A precision stage has a table that slides freely when unpowered. For shipping, this part ties the table to the base; the user takes it off and keeps it.

Datum: the base's side face, y = 0, y toward the table's middle; z = 0 at the height of its holes.

- Base: two M4 threads in that face at x = ±17.5, 6 mm deep.
- Table: its top at z = 20, with an M4 thread at x = 5 when the table is centred, y = 17, right through 5.6 mm. At the thread the table's side is flush with the base's, and from there to y = 14 its top is 0.8 mm lower. The table may be locked up to 10 mm off centre.
- Three M4 × 6 screws.
- The moving parts weigh 0.5 kg; handling jolts reach 5 g along x.
- Must not rust in storage. 400 a year.

Two faces at right angles call for a bracket with one bend: DC01 sheet, 1.9 mm thick, laser-cut, bent and zinc-plated. An M4 × 6 then goes 4.1 mm into each thread.

A bar 10 mm wide joins the two base holes. From its middle a neck rises 20 mm and bends over to the table's hole, 17 mm in. A neck in the middle keeps the piece symmetrical and locks the table 5 mm off centre, which is allowed. Fillets of 5 mm ease the corners where neck meets bar.

A 5 g jolt on 0.5 kg is 25 N. Acting 18 mm from the neck's mid-plane, it twists the 10 × 1.9 mm section to about 43 MPa, which mild steel bears. A parcel drop is harsher and remains to be tested.

CAD program (CadQuery, mm):

```python
"""Transport lock, lying on its outer face.

Against the brief's datum: y here is the brief's z, the base's side face is at z = SHEET with the table toward +z, and x is reversed.
"""

import cadquery as cq

HEIGHT = 32
NEAR_Y = -54.5
SHEET = 1.9
M4_CLEAR = 4.5
SIDES = (1, -1)


def four(x, y):
    return [(x, y), (-x, y), (-x, -y), (x, -y)]


SIDE_HOLE_XS = (-42.5, -7.5, 7.5, 42.5)
SIDE_HOLE_Z = 12
STACK_X = 6  # middle of the turned M4 square
M4_HOLES = four(50 / 2, 75 / 2) + [(STACK_X + s * x, s * y) for s in SIDES for x, y in ((37.5, 24), (-24, 37.5))]
LOCK_W = 10
LOCK_R = 1.2
LOCK_SPAN, LOCK_RISE, LOCK_REACH = SIDE_HOLE_XS[3] - SIDE_HOLE_XS[2], HEIGHT - SIDE_HOLE_Z, M4_HOLES[-1][1] - NEAR_Y


def lock_bar(neck):
    """The bar that lies on the base, with that length of neck."""
    return (
        cq.Workplane("XY")
        .slot2D(LOCK_SPAN + LOCK_W, LOCK_W)
        .rarray(LOCK_SPAN, 1, 2, 1)
        .circle(M4_CLEAR / 2)
        .extrude(SHEET)
        .union(cq.Workplane("XY").box(LOCK_W, neck, SHEET, centered=(True, False, False)))
        .edges("|Z")
        .edges(cq.selectors.BoxSelector((-LOCK_W, 1, -1), (LOCK_W, LOCK_W, SHEET + 1)))
        .fillet(5)
    )


bend = (
    cq.Workplane("XZ", origin=(0, LOCK_RISE - LOCK_R, 0))
    .moveTo(0, SHEET / 2)
    .rect(LOCK_W, SHEET)
    .revolve(90, (0, SHEET + LOCK_R), (1, SHEET + LOCK_R))
)

upright = (
    cq.Workplane("XZ", origin=(0, LOCK_RISE, 0))
    .moveTo(-LOCK_W / 2, SHEET + LOCK_R)
    .lineTo(LOCK_W / 2, SHEET + LOCK_R)
    .lineTo(LOCK_W / 2, SHEET + LOCK_REACH)
    .threePointArc((0, SHEET + LOCK_REACH + LOCK_W / 2), (-LOCK_W / 2, SHEET + LOCK_REACH))
    .close()
    .moveTo(0, SHEET + LOCK_REACH)
    .circle(M4_CLEAR / 2)
    .extrude(-SHEET)
)

lock = lock_bar(LOCK_RISE - LOCK_R).union(bend).union(upright)

result = lock
```
